The inner half of a friction hinge is needed for the limbs of a hand-posed toy robot, 220,000 a year. It sits in the end of a square hollow limb, 10.8 mm inside, held by one 4.25 mm pin through each of two opposite walls; the hinge axis is parallel to the pins and 10 mm further out, where the other half's cheeks, 10.8 mm apart inside, lap over it and an M4 screw on each side clamps the pair with up to 130 N. The hinge passes on 0.3 N m, and the other half leaves a 5.2 mm radius free about the axis; at the neck and wrist the same piece hangs on a single M4 screw along the limb's centreline, bearing 16.2 mm from the hinge axis.

A U of 0.76 mm DC01 steel, 10.8 mm over its cheeks, fills both the limb and the other half of the hinge. It is folded in a progressive die, tumbled and zinc plated. Each cheek has a hole for the pin and one for the hinge, and the back has one for the neck or wrist screw.

The two pins lie on one line, so they alone would let the fork rock. Its cheeks are 10 mm wide in a 10.8 mm limb, and the back could tip almost 4° either way. Two ears on the back, each 0.4 mm proud, fill that gap. They take the hinge's moment 5.8 mm from the pins: 300 / 5.8 = 52 N.

The ears are 6 mm wide and stay clear of the bends. The cheeks end in a 5 mm radius about the hinge, inside the free 5.2.

CAD program (build123d, mm):

```python
"""Fork."""

from math import cos, radians, sin
from build123d import *

PITCH = 10
SHEET = 0.76  # 22 gauge strip
BEND_R = 0.5
WIDTH = 10  # of strips, forks and angles
HOLE = 4.3  # clearance for M4 (ISO 273, fine series)
REACH = 5.4  # from a hole to the inside of the next wall
FORK_W = 2 * REACH  # over the cheeks: it fits into a limb
FORK_EAR_W = 6  # two ears make its back fill the limb the other way; with the pins' cores they leave it under 1 degree of play


def bend_axis(root):
    return Axis((0, root, SHEET + BEND_R), (1, 0, 0))


def bend_section(root, width):
    with BuildSketch(Plane.XZ.offset(-root)) as section:
        Rectangle(width, SHEET, align=(Align.CENTER, Align.MIN))
    return section.sketch


def leg_plane(root, angle):
    """The outside of a leg that is folded up at y = root; y runs along the leg from the end of the bend."""
    turn, outside = radians(angle), BEND_R + SHEET
    return Plane((0, root + outside * sin(turn), outside * (1 - cos(turn))), x_dir=(1, 0, 0), z_dir=(0, -sin(turn), cos(turn)))


def tongue(length):
    """A leg with a round end, from y = 0 to length."""
    with BuildSketch() as leg:
        Rectangle(WIDTH, length - WIDTH / 2, align=(Align.CENTER, Align.MIN))
        with Locations((0, length - WIDTH / 2)):
            Circle(WIDTH / 2)
        with Locations((0, 0)):
            Rectangle(WIDTH, WIDTH, align=(Align.CENTER, Align.MAX), mode=Mode.SUBTRACT)
    return leg.sketch


width = FORK_W
cheek_holes = 2
ears = True

root, holes = width / 2 - SHEET - BEND_R, [REACH - BEND_R + k * PITCH for k in range(cheek_holes)]
with BuildPart() as bracket:
    with BuildSketch():
        Rectangle(WIDTH, 2 * root)
        if ears:
            Rectangle(width, FORK_EAR_W)
        Circle(HOLE / 2, mode=Mode.SUBTRACT)
    extrude(amount=SHEET)
    revolve(bend_section(root, WIDTH), bend_axis(root), 90)
    with BuildSketch(leg_plane(root, 90)):
        add(tongue(holes[-1] + WIDTH / 2))
        with Locations(*[(0, y) for y in holes]):
            Circle(HOLE / 2, mode=Mode.SUBTRACT)
    extrude(amount=SHEET)
    mirror(about=Plane.XZ)

result = bracket.part
```
